- Design the lever on a foot pump's shaft. Pressing the pedal drives the plunger; lifting it pushes a release pin.
- Datum: shaft axis. "Up" is the plunger's pumping direction, "out" is toward the plunger.
- Shaft: 18 mm with a 6 mm key, which points 45° up and inward while the pedal is at rest.
- Plunger: axis 22 mm out, end 5 mm below the datum. It must rise 24.8 mm in 64° of pedal.
- Drive roller: 24 mm, 15 mm wide, on a hardened 8 m6 pin 36 mm long.
- Release pin: 6 mm, axis 14 mm inward, end 13.1 mm up. Lifting the pedal 10° must raise it about 2.6 mm. There a 6 mm dowel, 10 mm to one side along the shaft and ending 15.7 mm up, stops the motion.
- Room: between two ears 37 mm apart.
- Plunger force: up to 5.1 kN. The foot's lever grows from 134 to 199 mm during the hardest stroke.
- 1,000 a year.

**Crank.** It is 24 mm long and starts 45° below level: 24 x (sin 45° + sin 19°) = 24.8 mm. Its lever on the plunger grows from 17 to 24 mm along with the foot's, which keeps the step even. Starting level, it would need about 40% more force at first.

**Fork.** A 15.4 mm slot takes the roller and leaves two cheeks of 10.5 mm. Half of 5.1 kN at 13.5 mm bends each: 34,500 / 345 mm³ = 100 MPa. The slot's floor clears the roller by 1.5 mm.

**Tail.** It points away from the plunger and runs the full 36.5 mm width, so it meets both the release pin and the dowel beside it. It also covers the keyway: the wall there is about 2.5 mm, where the round 26 mm hub would leave 0.8 mm.

The outline is milled from tempered 42CrMo4, with hollows of 9 mm radius for the cutter. The pin hole is reamed to 7.98 mm for a press fit, and the keyway is broached.

CAD program (CadQuery, mm):

```python
"""Rocker. The roller in its fork drives the plunger when the pedal is pressed, its tail the release pin when the pedal is lifted.

Drawn with the shaft's axis on Z and the crank along -X. Turned 135 degrees counter-clockwise about Z, it stands as at rest,
with "out" along +X and "up" along +Y.
"""

import math

import cadquery as cq

CRANK, CRANK_REST = 24, -45  # the crank starts steep, where the tread's lever is shortest
HUB_R, FORK_R, TAIL, TAIL_R, CAM_ROLLER, CAM_SEAT = 13, 7, 16, 5, (8.01, 24, 15), 7.98  # the roller's pin is 8 m6
SHAFT_D = 18
KEY = (6, 36)
EAR_Y = 18.5
FORK_W, FORK_ROOT = CAM_ROLLER[2] + 0.4, CRANK - CAM_ROLLER[1] / 2 - 1.5
HOLLOW_R = 9  # rounds the hollows for the cutter


def polar(r, angle):
    return r * math.cos(angle), r * math.sin(angle)


def toward(a, b, d):
    """The point at distance d from a on the way to b."""
    t = d / math.dist(a, b)
    return a[0] + t * (b[0] - a[0]), a[1] + t * (b[1] - a[1])


hub = (0, 0)
reach = HUB_R + HOLLOW_R  # from the hub's centre to the centres of the hollows

# hollows between the hub and the crank
crank_x = -math.sqrt(reach**2 - (FORK_R + HOLLOW_R) ** 2)
crank_top = toward(hub, (crank_x, FORK_R + HOLLOW_R), HUB_R)
crank_bottom = (crank_top[0], -crank_top[1])

# the tail leaves the hub on a tangent; its hollow runs from the hub to the tail's round end
rest = math.radians(CRANK_REST)
tail_d = math.hypot(TAIL, HUB_R - TAIL_R)
tail_angle = -rest - math.atan2(HUB_R - TAIL_R, TAIL)
tail = polar(tail_d, tail_angle)
tail_hollow = polar(
    reach,
    tail_angle + math.acos((reach**2 + tail_d**2 - (TAIL_R + HOLLOW_R) ** 2) / (2 * reach * tail_d)),
)
tail_root = polar(HUB_R, rest)
tail_run = polar(TAIL, -rest)

result = (
    cq.Workplane("XY")
    .moveTo(crank_x, FORK_R)
    .lineTo(-CRANK, FORK_R)
    .tangentArcPoint((-CRANK, -FORK_R), relative=False)
    .lineTo(crank_x, -FORK_R)
    .tangentArcPoint(crank_bottom, relative=False)
    .tangentArcPoint(tail_root, relative=False)
    .lineTo(tail_root[0] + tail_run[0], tail_root[1] + tail_run[1])
    .tangentArcPoint(toward(tail, tail_hollow, TAIL_R), relative=False)
    .tangentArcPoint(toward(hub, tail_hollow, HUB_R), relative=False)
    .tangentArcPoint(crank_top, relative=False)
    .tangentArcPoint((crank_x, FORK_R), relative=False)
    .close()
    .moveTo(0, 0)
    .circle(SHAFT_D / 2)
    .moveTo(-CRANK, 0)
    .circle(CAM_SEAT / 2)
    .extrude(EAR_Y - 0.25, both=True)
)

# DIN 6885 keyway
result = result.cut(
    cq.Workplane("XY").box(SHAFT_D / 2 + 2.8, KEY[0], 2 * EAR_Y, centered=(False, True, True))
)

# fork for the roller
result = result.cut(
    cq.Workplane("XY").box(CRANK, 3 * HUB_R, FORK_W).translate((-FORK_ROOT - CRANK / 2, 0, 0))
)
```
